- Clamps on a 14 mm machine spindle (H7 bore), turns with it at up to 200 rpm and drives a counter's first gear.
- Datum: the housing's back face, z 0, on the spindle axis.
- Clamping: an M4 screw from the side, outside the housing, whose front ends at z 26.3. The shaft may reach z 38.
- Rear bearing: bore 16.1, z 3.5 to 7; nothing may stand behind z 3.5.
- Thrust ring: 16 × 22, top at z 7.5; pushed with 50 N.
- Gear: acetal (POM), bore 17.42, about 2 mm long, pressed on; its flat front face lies at z 20.5 and must sit square.
- Front bearing: bore 20.2, inner face z 21.45; end play 0.1 to 0.4.
- Seal in that bore: O-ring 17.5 × 1.5, squeezed 10 to 25%.
- Oil, coolant, 70 °C; 50,000 a year.

Thin walls, a reamed bore and a thread call for steel; I turn it from free-cutting bar. Both journals, the gear seat and the bore can be cut in one chucking, so they run true to each other.

From the back: a 15.9 mm journal has 0.2 mm of play, and its 0.95 mm wall is the thinnest. At z 7.5 it steps to 17.2, and this shoulder rests on the thrust ring. The gear seat is turned to 17.5 and gets a straight knurl 0.2 mm deep and 17.7 across its crests, rolled before the bore is reamed; a short taper leads the gear on. A smooth seat of 17.5 would press by only 0.08 mm and could let the gear slip when hot: from 20 to 70 °C the acetal bore grows about 0.085 mm more than the steel, and the press is gone. The knurl's crests still bite about 0.1 mm into the gear at 70 °C. A neck 0.4 mm wide and 17.2 across parts the knurl from the flange, so that no burr holds the gear off. A 22.5 mm flange squares the gear up. It ends at z 21.3 and leaves 0.15 mm of end play.

The collar is 20 mm across. Its groove, 17.7 across and 2 wide, leaves the O-ring a 1.25 mm gap, a squeeze of about 16%. The M4 hole sits 3.4 mm from the end at z 33, clear of the housing, with 3 mm of wall for its thread. Chamfers ease the spindle and the O-ring in.

CAD program (CadQuery, mm):

```python
"""Hollow shaft."""

import cadquery as cq

boss_h = 7
slack = 0.1
recess_h = 3.5
bore, collar_d, shaft_top, bore_chamfer, collar_chamfer = 14, 20, 33, 0.7, 0.4
screw_d = 4
screw_z = shaft_top - 3.4
shim_bore = 16
shim_t = 0.5
journal_d, body_d, seat_d, flange_d, small_chamfer = shim_bore - slack, 17.2, 17.5, 22.5, 0.2
body_z, seat_z, flange_z, flange_top = boss_h + shim_t, 18, 20.5, 21.3
seat_knurl, knurl_teeth = 0.2, 110  # straight knurl under the gear: its depth, and its teeth at a pitch of 0.5
knurl_d = seat_d + seat_knurl  # across the crests, once rolled on the seat
groove_d = 17.7
groove_w = 2
groove_z = 23.2

c, groove_from, groove_to = small_chamfer, groove_z - groove_w / 2, groove_z + groove_w / 2
profile = [(bore, recess_h + c), (bore + 2 * c, recess_h), (journal_d - 2 * c, recess_h), (journal_d, recess_h + c), (journal_d, body_z),
           (body_d, body_z), (body_d, seat_z - 2 * c), (knurl_d, seat_z), (knurl_d, flange_z - 2 * c),
           (body_d, flange_z - 2 * c), (body_d, flange_z), (flange_d, flange_z), (flange_d, flange_top),
           (collar_d, flange_top), (collar_d, groove_from - c), (collar_d - 2 * c, groove_from), (groove_d, groove_from),
           (groove_d, groove_to), (collar_d - 2 * c, groove_to), (collar_d, groove_to + c),
           (collar_d, shaft_top - collar_chamfer), (collar_d - 2 * collar_chamfer, shaft_top), (bore + 2 * bore_chamfer, shaft_top), (bore, shaft_top - bore_chamfer)]
shaft = (
    cq.Workplane("XZ")
    .polyline([(d / 2, z) for d, z in profile])
    .close()
    .revolve(360, (0, 0, 0), (0, 1, 0))
)
screw_hole = cq.Workplane("YZ").center(0, screw_z).circle(screw_d / 2).extrude(collar_d)

# The knurl's grooves run out in the taper and in the neck under the flange.
knurl_grooves = (
    cq.Workplane("XY", origin=(0, 0, seat_z - 2 * c))
    .polarArray(knurl_d / 2, 0, 360, knurl_teeth)
    .polygon(4, 2 * seat_knurl)
    .extrude(flange_z - seat_z + c)
)

result = shaft.cut(screw_hole).cut(knurl_grooves)
```
